Needed: the axle between a gearmotor and one wheel of an indoor robot, 48 a year. The floors are mopped. All positions are measured outward from the gearhead's face.

1. Motor shaft: 8 mm, 20 mm long, with a flat 3 mm from its axis between 5 and 20 mm. It must pass torque only, 1.8 N m at most.
2. Bearing inner rings, 12 mm bore, at 6 to 11 and 24 to 29 mm. Loose rings fill 11 to 24 and 29 to 35 mm. The axle must stop the first ring at 6 mm, inside an 18.5 mm bore; the gearhead's boss ends at 2.5 mm.
3. Wheel hub: 12 mm bore from 35 to 79 mm, keyway for a 4 x 4 x 20 mm key. An M5 screw with a 15 mm washer presses on the hub at 79 mm.
4. Wheel load at up to 73 mm: 80 N radial, and 24 N along the axle at 76 mm radius.

Bending decides the section. At the outer bearing it is 80 x 46.5 + 24 x 76 = 5.5 N m, which gives 33 MPa in a solid 12 mm bar. The keyway's section sees about the same. Stainless 303 has plenty in hand, turns well and stands wet floors.

The bearing seat is 12.01 mm for a firm fit. Beyond it the axle drops to 11.97 mm, so the hub slides on. A 14.4 mm collar from 3.5 to 6 mm stops the first inner ring. The axle ends at 78.5 mm, 0.5 mm short of the hub's face, so the washer clamps hub, rings and bearings together.

The motor's end has a milled D bore of 8.06 mm, a little loose, so the bearings and not the motor shaft carry the wheel. Reliefs clear the corners of the shaft's flat and leave 1.4 mm of wall. A cone at the mouth leads the shaft in and clears its round part, so nearly the whole flat drives.

CAD program (CadQuery, mm):

```python
"""Stub axle. The whole flat of the motor's shaft drives it; the cone leads the shaft in."""

import cadquery as cq

TRACK = 360
PLATE_T = 2
HUB_L = 44
HUB_RECESS = 4
WHEEL_HALF = HUB_L / 2 + PLATE_T
MOTOR_FACE = 121  # from the robot's middle
SHAFT_D = 8
SHAFT_FLAT = 7
BEARING_BORE = 12
BEARING_W = 5
BEARING_AT, SPACER_L = 6, 13
INNER_SPACER_D = 14.4
HOUSING_L = BEARING_AT + 2 * BEARING_W + SPACER_L
COLLAR_AT = 3.5
WHEEL_AT = TRACK / 2 - MOTOR_FACE
AXLE_END = WHEEL_AT + WHEEL_HALF - HUB_RECESS - 0.5
AXLE_SEAT_D, AXLE_SLIP_D, AXLE_TAP = 12.01, 11.97, 12
AXLE_BORE_D, AXLE_BORE_L, AXLE_MOUTH_D, AXLE_DRILL = 8.06, 17.5, 11.6, 6  # the D bore floats on the greased shaft, and passes torque only
AXLE_FLAT = SHAFT_FLAT - SHAFT_D + AXLE_BORE_D / 2  # from the axis
RELIEF_D, RELIEF_Y = 4, 2.4  # room for the corners of the shaft's flat
KEY_W = 4
KEY_L = 20
KEY_AT = 50
KEY_DEPTH = 2.5
EDGE = 0.5


def axle_outline():
    """From the wheel's end to the motor's: hub seat, bearing seat, collar for the inner ring."""
    slip, seat, collar, edge = AXLE_SLIP_D / 2, AXLE_SEAT_D / 2, INNER_SPACER_D / 2, EDGE
    return [(slip - edge, AXLE_END), (slip, AXLE_END - edge), (slip, HOUSING_L + 1), (seat, HOUSING_L), (seat, BEARING_AT), (collar, BEARING_AT),
            (collar, COLLAR_AT + edge), (collar - edge, COLLAR_AT)]


axle = (
    cq.Workplane("XZ")
    .polyline([(0, AXLE_END), *axle_outline(), (AXLE_MOUTH_D / 2, COLLAR_AT), (0, COLLAR_AT + AXLE_MOUTH_D / 2)])
    .close()
    .revolve(360, (0, 0, 0), (0, 1, 0))
)

flat = cq.Workplane("XY", origin=(AXLE_FLAT, 0, COLLAR_AT)).box(SHAFT_D, SHAFT_D, AXLE_BORE_L, centered=(False, True, False))
relief = (
    cq.Workplane("XY", origin=(AXLE_FLAT - RELIEF_D / 2, 0, COLLAR_AT))
    .slot2D(2 * RELIEF_Y + RELIEF_D, RELIEF_D, 90)
    .extrude(AXLE_BORE_L)
)
bore = (
    cq.Workplane("XY", origin=(0, 0, COLLAR_AT))
    .circle(AXLE_BORE_D / 2)
    .extrude(AXLE_BORE_L)
    .cut(flat)
    .union(relief)
)
key = (
    cq.Workplane("YZ", origin=(BEARING_BORE / 2 - KEY_DEPTH, 0, KEY_AT))
    .slot2D(KEY_L, KEY_W, 90)
    .extrude(KEY_W)
)

axle = (
    axle.cut(bore)
    .faces("<Z").workplane(origin=(0, 0, COLLAR_AT)).hole(AXLE_DRILL, AXLE_BORE_L + 0.5)
    .faces(">Z").workplane(origin=(0, 0, AXLE_END)).hole(5, AXLE_TAP)
    .faces(">Z").workplane(origin=(0, 0, AXLE_END)).hole(4.2, AXLE_TAP + 2.4)
    .cut(key)
)

result = axle
```
